A small survey aircraft needs its fixed fin, the part ahead of the rudder. Heights z are from the ground, y runs aft from the aircraft's nose, and x = 0 is the centre plane.

The foot stands in a slot in the tail cone from z 137; the cone's top is at about z 145. An 8 x 6 mm carbon tube rises from the cone at y 1108 to z 248. The rudder turns 30° each way about a line at y 1149, 3.5 mm right of centre, from z 145 to 365. Its three hinges are at z 176, 254 and 330, each with a leaf 12 x 10 x 1 mm.

The rudder's servo is 13 mm thick, with its shaft at y 1054, z 218. It lies on the right under a frame and cover 54 x 50 mm, 6 mm thick together, and its lead runs down into the cone.

Side load is 11 N at z 260, at up to 21 m/s. We build 1,000 aircraft a year, one fin each.

The side load bends the fin by 11 N x 115 mm = 1.3 N m at the cone. The carbon tube takes that at about 37 MPa, so the fin itself can be moulded bead foam.

It is a symmetric section, 26 mm thick at the foot and 16 mm at the rudder's top, and ends at z 407. The servo's pocket, the cover's recess, the hinge seats and a 3 mm slot for the lead all open to the right, so one side of the mould forms them. About 8 mm of foam stays behind the servo.

The tube's hole is long and narrow and runs across that draw. It is drilled afterwards in a jig, at 8.1 mm for glue.

The rear face stands 1.1 mm ahead of the hinge line. Above the rudder the foam runs on to the trailing edge.

The model, in CadQuery:

```python
"""Fin."""

import math
import cadquery as cq

TRAILING_EDGE = 3.2  # thickness of every trailing edge: the foam fills no less
FIN = [(137, 950, 1200, 25), (155, 966, 1200, 24), (189, 987, 1198, 23), (286, 1014, 1190, 19), (365, 1034, 1183, 15),
       (384, 1040, 1182, 13), (399, 1056, 1181, 9), (407, 1092, 1180, 4)]
FIN_SPAR = (1108, 8, 112, 248)
BOND = 0.1
SERVO = (13, 28.5, 27)
SERVO_ARM = 20
ROD_LENGTH = 101
COVER, COVER_THICK, FRAME_THICK, COVER_SCREWS = (-42, 12, -18, 32), 1, 5, [(-36.5, 7), (7, 21)]
COVER_SCREW = 6.5  # its length
HINGE, HINGE_GAP, HORN_HOLE = (12, 10, 1), 1.1, (-14, 11)

# The rudder, from the hinge at the horn: along is up, aft is +y, out is -x
ORIGIN = (-3.5, 1149, 218)
SPAN, HINGES, COVER_OUT, HORN, LEAF = (-73, 147), (-42, 36, 112), 7.8, (18, 1.6, -7), -7


def block(x0, x1, y0, y1, z0, z1):
    return cq.Workplane("XY", origin=(x0, y0, z0)).box(x1 - x0, y1 - y0, z1 - z0, centered=False)


def between(rows, at):
    """The row at that place, on curves that pass through all rows and never overshoot them."""
    steps = [b[0] - a[0] for a, b in zip(rows, rows[1:])]
    rates = [[(v - u) / h for u, v in zip(a, b)] for a, b, h in zip(rows, rows[1:], steps)]
    slopes = [rates[0], *([2 * p * q / (p + q) if p * q > 0 else 0 for p, q in zip(a, b)] for a, b in zip(rates, rates[1:])), rates[-1]]
    k = min(max(sum(r[0] <= at for r in rows) - 1, 0), len(steps) - 1)
    t, h = (at - rows[k][0]) / steps[k], steps[k]
    return [(1 + 2 * t) * (1 - t) ** 2 * a + t * (1 - t) ** 2 * h * p + t * t * (3 - 2 * t) * b + t * t * (t - 1) * h * q
            for a, b, p, q in zip(rows[k], rows[k + 1], slopes[k], slopes[k + 1])]


def even(rows, count):
    """So many rows at even steps along the outline: a loft through uneven sections bulges."""
    run = [0]
    for a, b in zip(rows, rows[1:]):
        run.append(run[-1] + math.hypot(b[0] - a[0], max(abs(v - u) for u, v in zip(a[1:4], b[1:4]))))
    return [between([(s, *r) for s, r in zip(run, rows)], run[-1] * k / (count - 1))[1:] for k in range(count)]


def fullness(s):
    """Thickness along the chord of a NACA four-digit section, 1 at its thickest."""
    return 2.969 * math.sqrt(s) - 1.26 * s - 3.516 * s ** 2 + 2.843 * s ** 3 - 1.036 * s ** 4


def foil(z, front, back, thickness):
    """The symmetric section of the fin as a wire at height z."""
    points = []
    for k in range(-16, 17):
        s = 1 - math.cos(abs(k) / 16 * math.pi / 2)
        half = thickness / 2 * fullness(s) + TRAILING_EDGE / 2 * s
        points.append(cq.Vector(-math.copysign(half, k), front + (back - front) * s, z))
    return cq.Wire.assembleEdges([
        cq.Edge.makeSpline(points, parameters=[float(k) for k in range(33)]),
        cq.Edge.makeLine(points[-1], points[0]),
    ])


def servo_shaft():
    """How far aft of the hinge line and how far out the servo's shaft sits."""
    aft, out, angle = HORN
    c, s = math.cos(math.radians(angle)), math.sin(math.radians(angle))
    eye_aft = aft + HORN_HOLE[0] * c - HORN_HOLE[1] * s
    eye_out = out + HORN_HOLE[0] * s + HORN_HOLE[1] * c
    shaft = COVER_OUT - COVER_THICK - SERVO[0] / 2 - 0.1
    rise = eye_out - shaft - SERVO_ARM
    return eye_aft - math.sqrt(ROD_LENGTH ** 2 - rise ** 2), shaft


SHAFT_Y = ORIGIN[1] + servo_shaft()[0]


def layer(deep):
    """A workplane so far under the cover's outer face, facing out, with x up and y aft."""
    return cq.Workplane(cq.Plane((ORIGIN[0] - COVER_OUT + deep, SHAFT_Y, ORIGIN[2]), (0, 0, 1), (-1, 0, 0)))


def servo_bay():
    """The recess for cover and frame, the pocket for the servo, and room for the screws' tips."""
    x0, x1, y0, y1 = COVER
    deep = COVER_THICK + FRAME_THICK
    recess = (
        layer(deep)
        .center((x0 + x1) / 2, (y0 + y1) / 2)
        .rect(x1 - x0 + 0.4, y1 - y0 + 0.4)
        .extrude(deep + 8)
        .edges("|X")
        .fillet(4.2)
    )
    deep = COVER_THICK + SERVO[0] + 0.1
    # The servo with its lugs and the swing of its arm, seen through the cover
    pocket = (
        layer(deep)
        .polyline([(-31, -7.3), (-13, -7.3), (-13, -13), (3.5, -13), (3.5, 13), (-3, 13), (-3, 21.8), (-8, 21.8), (-8, 27.5),
                   (-13, 27.5), (-13, 21.8), (-31, 21.8)])
        .close()
        .extrude(deep + 8)
    )
    deep = COVER_SCREW + 0.5
    screws = layer(deep).pushPoints(COVER_SCREWS).circle(3 / 2).extrude(deep - FRAME_THICK)
    return [recess, pocket, screws]


def leaf_seats():
    wide, long, thick = HINGE
    c, s = math.cos(math.radians(LEAF)), math.sin(math.radians(LEAF))
    floor = [(-y * s + thick / 2 * c, y * c + thick / 2 * s) for y in (-long - 0.4, long + 0.4)]
    corners = floor + [(-20, y) for _, y in floor[::-1]]
    return [
        cq.Workplane("XY", origin=(ORIGIN[0], ORIGIN[1], ORIGIN[2] + x - wide / 2 - 0.3))
        .polyline(corners)
        .close()
        .extrude(wide + 0.6)
        for x in HINGES
    ]


fin = cq.Workplane(obj=cq.Solid.makeLoft([foil(*r) for r in even(FIN, 22)]))

# Room for the rudder
hinge_y = ORIGIN[1] - HINGE_GAP
fin = fin.cut(block(ORIGIN[0] - 40, ORIGIN[0] + 40, hinge_y, ORIGIN[1] + 90, ORIGIN[2] + SPAN[0] - 0.8, ORIGIN[2] + SPAN[1] + 0.8))
fin = fin.cut(block(-20, 20, hinge_y, 1300, 100, 200))

for tool in servo_bay() + leaf_seats():
    fin = fin.cut(tool)
y = SHAFT_Y - 4
fin = fin.cut(block(-20, 2, y - 1.5, y + 1.5, FIN[0][0] - 5, ORIGIN[2] - 25))

y, d, z0, z1 = FIN_SPAR
fin = fin.cut(cq.Workplane("XY", origin=(0, y, z0)).circle((d + BOND) / 2).extrude(z1 + 1 - z0))

result = fin
```
